An inspection crawler's roof has an opening through which depot staff look at the indicator lights on its boards. We need the pane that closes it.

1. The opening is a leaf with four bowed sides, about 143.5 mm long and 68.7 mm wide. Before rounding, its tips lie 75 mm and 34.5 mm from the middle; each side bows out by 3.5 mm, and the tips have a radius of 4 mm.
2. The roof is 2 mm thick. Nothing may stand above it, as it slides under joists.
3. Round the opening the roof's underside is flat over an area 80 mm wide at the middle, tapering to 27 mm at 78 mm ahead and behind, where it ends.
4. The pane keeps out dust and splashes, and stands a 50 N push from a hand.
5. 150 a year.

The pane has to be clear, tough and out of the way of joists, so it goes under the roof and is bonded there. I take 1.5 mm polycarbonate, which doesn't shatter as acrylic can when a unit is dropped.

The outline is the opening's own leaf, enlarged by 4 mm all round, with the tip radius growing from 4 to 8 mm so that the lap stays even. That makes it about 151.5 × 76.7 mm, and it still lies on the flat of the roof. The lap gives some 1,300 mm² of glue. A 50 N push from above pulls on it with 50 / 1,300 = 0.04 MPa on average, which is little, though the joint is loaded in peel and wants a tough adhesive.

It is routed from sheet, since a laser would yellow the edge. It needs no holes.

The model, in CadQuery:

```python
"""Window."""

import cadquery as cq

WINDOW_L, WINDOW_W, WINDOW_BOW, WINDOW_TIP_R, WINDOW_LAP, PANE_T = 150, 69, 3.5, 4, 4, 1.5

# The leaf: four bowed sides with rounded tips.
pane = (
    cq.Workplane("XY")
    .moveTo(WINDOW_L / 2, 0)
    .sagittaArc((0, WINDOW_W / 2), -WINDOW_BOW)
    .sagittaArc((-WINDOW_L / 2, 0), -WINDOW_BOW)
    .sagittaArc((0, -WINDOW_W / 2), -WINDOW_BOW)
    .sagittaArc((WINDOW_L / 2, 0), -WINDOW_BOW)
    .close()
    .offset2D(WINDOW_LAP, "intersection")
    .extrude(PANE_T)
    .edges("|Z")
    .fillet(WINDOW_TIP_R + WINDOW_LAP)
)

result = pane
```
